A robot arm hangs from the end of a hollow welded boom and twists it by up to 1.16 kN m when it reaches sideways. Inside, the boom is 320 mm wide and 210.5 mm high. The part wanted keeps this box from going out of square. It is welded to the bottom and to both sides; the top plate closes the box last and only lies against it. Two cables, 20 and 13 mm thick, run along the middle of the box and must pass. 40 pieces a year, painted over with the boom.

A box under twist tends to lean into a diamond, so I fill its section with a stiff frame. It is laser-cut from 10 mm S355, 320 x 210.5 mm outside, with square corners that reach into those of the box.

The middle is open, 230 x 120.5 mm, which passes both cables and leaves a rim 45 mm wide. If the twist enters as a pair of forces on the sides, each corner bends with an eighth of it: 1,160 / 8 = 145 N m. Over a modulus of 10 × 45² / 6 = 3,375 mm³, less 1.5% for the opening's rounded edges, this is 44 MPa.

The opening's corners have a 40 mm radius, because the bending is greatest there. This does not protect the cables, which can sag onto the lower rim, where the sharp edges of a laser cut would chafe them. So I have the opening's edges rounded to 2 mm on both faces, before the rib is welded in.

CAD program (FreeCAD, mm):

```python
"""Boom rib."""

import FreeCAD as App
import Part
from FreeCAD import Vector

PLATE = 24.5
BOOM_HALF, BOOM_T = 170, 10
BOOM_TOP = 250


def oblong(x0, x1, y0, y1):
    return Part.makeBox(x1 - x0, y1 - y0, BOOM_T, Vector(x0, y0, 0))


x0, x1 = BOOM_T - BOOM_HALF, BOOM_HALF - BOOM_T
y0, y1 = PLATE + BOOM_T, BOOM_TOP - BOOM_T / 2
room = oblong(x0, x1, y0, y1)

window = oblong(x0 + 45, x1 - 45, y0 + 45, y1 - 45)
window = window.makeFillet(40, [e for e in window.Edges if e.BoundBox.ZLength > BOOM_T / 2])
rib = room.cut(window)

rims = [
    e for e in rib.Edges
    if e.BoundBox.ZLength < BOOM_T / 2
    and x0 + 1 < e.CenterOfMass.x < x1 - 1
    and y0 + 1 < e.CenterOfMass.y < y1 - 1
]
rib = rib.makeFillet(2, rims)  # the cables can sag onto these edges

result = rib
Part.show(result)
```
